In a small outrunner motor two 696 ball bearings sit 11 mm apart, face to face, in an aluminium tower with a 13 mm bore between them. Something must hold their inner rings at that distance while a screw in the 6 mm shaft clamps rings and spacer together with up to 1.5 kN. The inner rings measure 6 mm inside and 8.9 mm outside, and the shields begin just beyond. The part spins with the shaft at up to 11,250 rpm while the tower stands still and grows hot. The shaft goes in last, so until then the part must stay in line by itself. Four motors on each of 300 aircraft make 1,200 a year.

The length is the given distance, 11 mm, and the ends must be parallel, or they would tilt the inner rings on their balls. The piece is turned and drilled from bar, then turned round and faced to length. Aluminium 6061 expands like the tower, so the spacing of the inner rings follows that of the outer ones as the motor warms.

The ends are 8.4 mm across, inside the 8.9 mm of the rings, so they never touch a shield. With the bore chamfered, each end bears on about 20 mm², and 1.5 kN gives 75 MPa.

The 6.1 mm bore slides over the shaft. A collar in the middle, 12.6 mm across and 3 mm wide, has 0.2 mm of clearance all round in the tower. It keeps the bore in line until the shaft is through, and then runs free.

CAD program (FreeCAD, mm):

```python
"""Bearing spacer."""

import FreeCAD as App
import Part
from FreeCAD import Vector

BEARING_W = 5
BEARING_Z = (4, 20)
SPACER_BORE, SPACER_COLLAR = 6.1, (12.6, 3)     # between the inner rings; its collar keeps it in line until the shaft is in
SHOULDER_D = 8.4
SPACER_LENGTH = BEARING_Z[1] - BEARING_Z[0] - BEARING_W

SPACER_OUTSIDE = [(SHOULDER_D, 0), (SHOULDER_D, (SPACER_LENGTH - SPACER_COLLAR[1]) / 2 - 1), (SPACER_COLLAR[0], (SPACER_LENGTH - SPACER_COLLAR[1]) / 2)]
SPACER_OUTSIDE += [(d, SPACER_LENGTH - z) for d, z in SPACER_OUTSIDE[::-1]]
profile = [*SPACER_OUTSIDE, (SPACER_BORE + 0.6, SPACER_LENGTH), (SPACER_BORE, SPACER_LENGTH - 0.3), (SPACER_BORE, 0.3), (SPACER_BORE + 0.6, 0)]

points = [Vector(d / 2, 0, z) for d, z in profile]
section = Part.Face(Part.makePolygon([*points, points[0]]))

result = section.revolve(Vector(0, 0, 0), Vector(0, 0, 1), 360)
Part.show(result)
```
